Two free-running wheels carry the tail of a light indoor toy. The toy steers at the front, so the tail is often dragged sideways and must slide without catching.

- Axle: steel, 2 mm, knurled up to 2.07 mm at its ends, 23.6 mm long, its centre 8 mm above the floor. Both wheels turn with it.
- Bearing lugs on the body end 7.3 mm each side of the midplane at the axle, and 7.4 mm at the height of the wheel's top. The wheel must not rub on them. Nothing but the two wheels holds the axle endwise.
- A swinging leg comes to 14 mm from the midplane beside the wheel.
- Load: 35 N on each wheel when a child leans on the toy, otherwise under 1 N.
- Hard floors, dust, about 340 rpm.
- 400,000 a year, two to a toy.

An axle 8 mm above the floor makes the wheel 16 mm across. I leave it bare ABS without a tyre, because a smooth hard tread skids when the tail is dragged round.

The wheel is 4.2 mm wide. With its hub starting 7.6 mm from the midplane, it clears the lug by 0.3 mm at the hub and 0.7 mm at the top of the rim, ends flush with the axle and stays 2 mm from the leg.

That holds only while the axle is centred. When the tail is dragged sideways, the axle slides until a wheel meets its lug. A rim flush with the hub's end would clear the lug by only 0.2 mm at its top, so it would meet it first and rub. I therefore set the rim's inner face back 0.5 mm from the hub's end, which leaves the rim 3.7 mm wide, and still 0.4 mm clear when the hub meets the lug. The hub's end does rub on the lug during a drag, since nothing else holds the axle endwise, but at less than a third of the rim's radius, so it brakes the wheel far less.

The hub is bored 1.97 mm over the full width, so the knurl has all of it to grip. Its wall is 1.2 mm, enough to stretch over the knurl. A 0.3 mm lead-in starts the axle.

A web and rim of 1.4 mm keep the section even, so the rim moulds round without sinks. The web lies at the outer face and closes the wheel to the eye. Rim edges are chamfered 0.3 mm. The mould parts round the middle of the rim and feeds on the web, so no gate mark touches the floor.

The part in FreeCAD (millimetres):

```python
"""Rear wheel.

z runs along the axle and points away from the toy; z = 0 is the hub's inner end, 7.6 mm from the toy's midplane.
"""

import FreeCAD as App
import Part
from FreeCAD import Vector

LEAD_IN = 0.3
PRESS_BORE = 1.97
WHEEL_W = 4.2
REAR_D = 16
HUB_D = 4.4
RIM_BACK = 0.5  # from the hub's end to the rim's inner face, so that the hub meets the lug before the rim can


def bore(x, y, d, mouth, end):
    """A pin hole with a lead-in at its mouth."""
    start, way = Vector(x, y, mouth), Vector(0, 0, end - mouth)
    pin = Part.makeCylinder(d / 2, abs(end - mouth), start, way)
    return pin.fuse(Part.makeCone(d / 2 + LEAD_IN, d / 2, LEAD_IN, start, way))


def turned(points):
    """A solid of revolution about z through (radius, height) points."""
    outline = Part.makePolygon([Vector(r, 0, z) for r, z in points + points[:1]])
    return Part.Face(outline).revolve(Vector(0, 0, 0), Vector(0, 0, 1), 360)


diameter = REAR_D
width = WHEEL_W - RIM_BACK  # of the rim

rim, hub, web, edge = diameter / 2, HUB_D / 2, WHEEL_W - 1.4, WHEEL_W - width
wheel = turned([(0, 0), (hub, 0), (hub + 0.1, web), (rim - 1.4, web), (rim - 1.3, edge), (rim - LEAD_IN, edge), (rim, edge + LEAD_IN),
                (rim, WHEEL_W - LEAD_IN), (rim - LEAD_IN, WHEEL_W), (0, WHEEL_W)])

result = wheel.cut(bore(0, 0, PRESS_BORE, 0, WHEEL_W)).removeSplitter()
Part.show(result)
```
